Design the fixed foot on which a fire robot's water monitor turns. Heights are from its lower face; angles from the gear housing's front.

Below is a 4 inch class 150 pipe flange: 229 mm across, eight M16 studs on 190.5 mm, one at the front, water bore 108.3 mm, full-face gasket.

Above, at 60 mm, sits a gear housing, 156 mm across and bored 132 mm, with M6 threads on a 144 mm circle at ±25°, ±75° and ±125°. Nothing may reach above 80 mm inside it. At the back a worm, 30 mm across, runs crosswise, its axis 92 mm up and 73 mm from the spindle's. A bearing's outer ring, 125 mm across, rests at 67 mm.

The turning spindle, 99.9 mm across with an 86 mm bore, ends at 37 mm and carries a retaining ring, 110.5 mm across, at 64 to 67 mm. Its O-ring lies at 46 to 50 mm. Any leak past it must show outside and never reach the bearing.

Water is at 12 bar. The recoil, 5.9 kN, acts 308 mm up. 60 a year.

Nearly every face is round and on one axis, so I turn the part from 6061-T6 and then drill it. Flange, seal bore and bearing seat stay true to each other.

The flange is 20 mm thick with 19 mm stud holes. Above it the body is 156 mm across, like the housing, which leaves room for the M16 nuts. The recoil bends it with 1.8 kN m, only 6 MPa.

A collar of 131.94 mm rises 19.5 mm into the housing and centres it. Inside the collar the bearing sits in a 125.02 mm seat. Below the seat a 117 mm recess clears the retaining ring, and a 2 mm chamfer on the collar's upper edge clears the worm by 0.4 mm.

The water bore narrows as a cone from 108.3 to 86 mm, so the flow meets the spindle without a step. The spindle's O-ring seals in a bore of 100.2 mm. A groove round this bore at 55 mm, above the O-ring and below the bearing, gathers leakage. Four 4 mm holes let it out at the front, at the back and at both sides, where they pass between the screws. With a front hole alone, a leak at the back could reach the bearing: the hole would be 157 mm away round a 0.15 mm gap, the undrained recess under the bearing only 10 mm up. The back of the bearing lies 137 mm behind the front hole's mouth and only 14 mm above it, so with that hole alone a leak would reach the bearing when the robot climbs more than 6°. With four holes the worst lean is midway between two of them, where the bearing's edge lies 22 mm beyond their inner ends and 14 mm above; a leak stays below it up to 32°.

The groove is 6 mm wide at its mouth and 2 mm deep, with sides at 45° and polished corners. The O-ring swells only 0.5 mm into it on its way in, so it slides across unhurt and doesn't touch the holes, whose edges lie at least 1 mm deep.

Six long M6 screws come from below. Their heads sink 7 mm into the flange's face, under the gasket.

The part in CadQuery (millimetres):

```python
"""Monitor base. Z is the height on the robot: the lower face, from which the brief measures, lies at 788. X points to the gear housing's front."""

import math
import cadquery as cq

CLEAR = {3: 3.4, 4: 4.5, 5: 5.5, 6: 6.6, 8: 9, 10: 11, 12: 13.5, 16: 17.5, 20: 22}
TIGHT = 0.02
MAIN_D, MAIN_WALL, MAIN_Z, ELBOW_R = 114.3, 3, 680, 102  # elbow 2D, EN 10253-4
FLANGE_D, FLANGE_PCD, FLANGE_HOLE, RISER_FLANGE_T, RISER_TOP, GASKET_T = 229, 190.5, 19, 20, MAIN_Z + ELBOW_R + 4, 2  # 4 inch class 150, ASME B16.5
FLANGE_TURN = 39
BASE_Z = RISER_TOP + GASKET_T
BASE_TOP = 848
HOUSING_D = 156
PAN_WORM_Z = 880
HOUSING_PCD = 144
HOUSING_SCREWS = (-125, -75, -25, 25, 75, 125)
PAN_SKEW = -6  # angle of the gear housing's front from the robot's, from which FLANGE_TURN is measured
GEAR_BORE = 132
SWIVEL_D = 100
WATERWAY = 86
PAN_BEARING = (100, 125, 13)
SPINDLE_Z = 825
WORM_HUB = 24


def polar(radius, angle):
    return radius * math.cos(math.radians(angle)), radius * math.sin(math.radians(angle))


def chamfered(section):
    """The points of a half section of (radius, z) corners; a third number chamfers that corner."""
    points, corners = [], [cq.Vector(*c[:2]) for c in section]
    for k, (corner, given) in enumerate(zip(corners, section)):
        beside = (corners[k - 1], corners[(k + 1) % len(corners)])
        points += [corner + (p - corner).normalized() * given[2] for p in beside] if len(given) > 2 else [corner]
    return points


def turned(*section):
    """Revolves a half section about Z."""
    return cq.Workplane("XZ").polyline(chamfered(section)).close().revolve(360, (0, 0, 0), (0, 1, 0))


WHEEL_FOOT = PAN_WORM_Z - WORM_HUB / 2
LOWER_RACE = WHEEL_FOOT - PAN_BEARING[2]
PAN_SEAL = SPINDLE_Z + 9
LEAK_Z = PAN_SEAL + 9  # middle of the groove that gathers what passes the seal; the O-ring slides across its 45 degree sides, so their corners are polished
HOUSING_SPOTS = [polar(HOUSING_PCD / 2, a) for a in HOUSING_SCREWS]
BASE_SCREW_Z = BASE_TOP - 53

race, spigot = (PAN_BEARING[1] + TIGHT) / 2, GEAR_BORE / 2 - 0.03
part = turned(
    (MAIN_D / 2 - MAIN_WALL, BASE_Z), (FLANGE_D / 2, BASE_Z, 1), (FLANGE_D / 2, BASE_Z + RISER_FLANGE_T, 2), (HOUSING_D / 2, BASE_Z + RISER_FLANGE_T), (HOUSING_D / 2, BASE_TOP, 0.5), (spigot, BASE_TOP),
    (spigot, WHEEL_FOOT - 0.5, 2), (race, WHEEL_FOOT - 0.5, 0.5), (race, LOWER_RACE), (race - 4, LOWER_RACE), (race - 4, BASE_TOP), (SWIVEL_D / 2 + 0.1, BASE_TOP, 1.5),
    (SWIVEL_D / 2 + 0.1, LEAK_Z + 3), (SWIVEL_D / 2 + 2.1, LEAK_Z + 1), (SWIVEL_D / 2 + 2.1, LEAK_Z - 1), (SWIVEL_D / 2 + 0.1, LEAK_Z - 3), (SWIVEL_D / 2 + 0.1, SPINDLE_Z - 2),
    (WATERWAY / 2, SPINDLE_Z - 2), (WATERWAY / 2, SPINDLE_Z - 5),
)

foot = cq.Workplane("XY", origin=(0, 0, BASE_Z))
part = (
    part.copyWorkplane(foot)
    .polarArray(FLANGE_PCD / 2, FLANGE_TURN - PAN_SKEW, 360, 8)
    .circle(FLANGE_HOLE / 2)
    .cutBlind(RISER_FLANGE_T)
    .copyWorkplane(foot)
    .pushPoints(HOUSING_SPOTS)
    .circle(CLEAR[6] / 2)
    .cutBlind(BASE_TOP - BASE_Z)
    .copyWorkplane(foot)
    .pushPoints(HOUSING_SPOTS)
    .circle(11 / 2)
    .cutBlind(BASE_SCREW_Z - BASE_Z)
)

# let out what the groove gathers
for plane in ("YZ", "XZ"):
    part = part.cut(cq.Workplane(plane, origin=(0, 0, LEAK_Z)).circle(4 / 2).extrude(HOUSING_D / 2 + 0.5, both=True))

result = part
```
